- Holds up the inner edge of a plastic trim along one side of a mobile robot, so that people can lean on it.
- Datum: the robot's middle; x lengthwise, y out to the side, z from the floor.
- The trim's flat underside lies at z = 300, from y = 371 to 388. It has 6 mm drain holes at y = 379.5, which may fall at x = 545 or -545.
- The rail is welded at both ends to steel shelves 6 thick, whose edges are at x = ±583 and whose tops are at z = 300.
- Two posts support it: their inner faces are at y = 410, with clearance holes for M5 at x = ±135, z = 284.
- Beside the rail, a weighed deck reaches out to y = 368 and must never touch it; leave at least 6.
- Load: 200 N from a hand, anywhere.
- 800 a year.

The trim wants a ledge and the posts want an upright face, so an angle does both jobs. I laser-cut and fold it from 4 mm S235: 33 wide on top, 24 down the outside, 1166 long between the shelves.

The longest free span is 448, from post to shelf. With 200 N in its middle, taken as simply supported, the bending moment is 22 N m. The angle's section modulus about the horizontal is about 570 mm³, which alone would make 39 MPa. But nothing holds the span sideways, so the angle bends askew, and the flange's lower edge sees 50 MPa. S235 yields at 235.

The top leg ends at y = 377. It carries 11 mm of the trim's underside and stays 9 clear of the weighed deck. The drains would drip onto it, so I cut a notch there, 24 long and 12 deep. There is one at each end, and the same rail then serves both sides of the robot. The posts' screws go straight into M5 threads in the flange, since no one can reach a nut behind it.

The model, in CadQuery:

```python
"""Side rail. Runs from shelf to shelf under the side trim's gutter, and is notched under the drains. Drawn on the right, where y is negative."""

import cadquery as cq

DRAIN_X = 545
POST_X = 135
FRAME_TOP = 300
SHELF_X = (583, 620)
TOP_HALF = 410
SIDE_RAIL_T, SIDE_RAIL_W, SIDE_RAIL_H, SIDE_RAIL_SCREW_Z = 4, 33, 24, 284

SIDES = (1, -1)  # the rail's two ends, along x

inner = SIDE_RAIL_W - TOP_HALF
t = SIDE_RAIL_T
r = t  # inside bend radius

# The section of the bent sheet
rail = (
    cq.Workplane("YZ")
    .moveTo(inner, FRAME_TOP)
    .lineTo(-TOP_HALF + r + t, FRAME_TOP)
    .tangentArcPoint((-TOP_HALF, FRAME_TOP - r - t), relative=False)
    .lineTo(-TOP_HALF, FRAME_TOP - SIDE_RAIL_H)
    .lineTo(-TOP_HALF + t, FRAME_TOP - SIDE_RAIL_H)
    .lineTo(-TOP_HALF + t, FRAME_TOP - t - r)
    .tangentArcPoint((-TOP_HALF + t + r, FRAME_TOP - t), relative=False)
    .lineTo(inner, FRAME_TOP - t)
    .close()
    .extrude(SHELF_X[0], both=True)
)

# Drain notches
notches = (
    cq.Workplane("XY")
    .pushPoints([(s * DRAIN_X, inner) for s in SIDES])
    .rect(24, 24)
    .extrude(FRAME_TOP)
    .edges("|Z")
    .fillet(5)
)
rail = rail.cut(notches)

# Screw holes
rail = (
    rail.copyWorkplane(cq.Workplane("XZ", origin=(0, -TOP_HALF, 0)))
    .pushPoints([(s * POST_X, SIDE_RAIL_SCREW_Z) for s in SIDES])
    .hole(5, SIDE_RAIL_T + 1)
)

result = rail
```
